In the top tier of a chest, two small drawers sit side by side, and their inner sides share a track along the centre line. This part carries the rear end of that track. It spans the 810 mm between the two outer tracks, which are 18 mm high, and must be flush with their upper faces, as the drawers' tails slide over it. Measured forward from its rear face, 6 mm dowels enter 15 mm into each end at 12 and 34 mm. The centre track arrives from the front with two more, 20 mm left and right of the middle and 15 mm deep, all at mid-height. A thin case back is glued to the rear face. The worst load is about 62 N in the middle; 2,000 a year.

The load is small but falls in the middle of a long span, so bending decides the section. At 45 × 18 mm it sees 62 × 810 / 4 / 2,430 = 5 N/mm², which pine carries easily. Sag is the tighter limit: alone, with pine at 9,000 N/mm², the piece would dip 62 × 810³ / (48 × 9,000 × 21,870) = 3.5 mm in the middle. The case back, stiff in its own plane, prevents most of this, so it must be glued along the whole rear face.

The 18 mm height matches the outer tracks, so both faces are flush and a drawer's tail meets no step. The 45 mm depth holds two dowels at each end, 22 mm apart, which stop the piece from twisting. It also leaves 8 mm of wood beyond the hole nearer the front.

All six holes are 6 mm in diameter, 15 mm deep and at mid-height, with 6 mm of wood above and below. The two in the front face stand 40 mm apart, so they hold the centre track square as well as up.

The piece is crosscut from planed strip and bored. The flat rear face is left plain for gluing to the case back.

The part in OpenSCAD (millimetres):

```openscad
// Rear rail. Dowelled between the top runners; it carries the centre runner. y = 0 is its rear face.

$fn = 96;

OPENING = 850;
RAIL_W = 45;
RAIL_T = 18;
RUNNER_W = 20;
DOWEL = 6;
DOWEL_L = 30;
RAIL_DOWELS = [12, 34];
CENTRE_DOWELS = [-20, 20];  // they place the centre runner
HANDS = [-1, 1];  // left, right
RAIL_L = OPENING - 2 * RUNNER_W;
DOWEL_HOLE = DOWEL_L / 2;  // a dowel is first glued into a blind hole, so half of it stands out
EPS = 0.01;

// Opens at z = 0 and runs up into the wood.
module dowel_hole() {
    translate([0, 0, -EPS])
        cylinder(d = DOWEL, h = DOWEL_HOLE + EPS);
}

module rail() {
    difference() {
        translate([-RAIL_L / 2, -RAIL_W, -RAIL_T / 2])
            cube([RAIL_L, RAIL_W, RAIL_T]);

        // end holes
        for (s = HANDS, y = RAIL_DOWELS)
            translate([s * RAIL_L / 2, -y, 0])
                rotate([0, -s * 90, 0])
                    dowel_hole();

        // centre holes
        for (x = CENTRE_DOWELS)
            translate([x, -RAIL_W, 0])
                rotate([-90, 0, 0])
                    dowel_hole();
    }
}

rail();
```
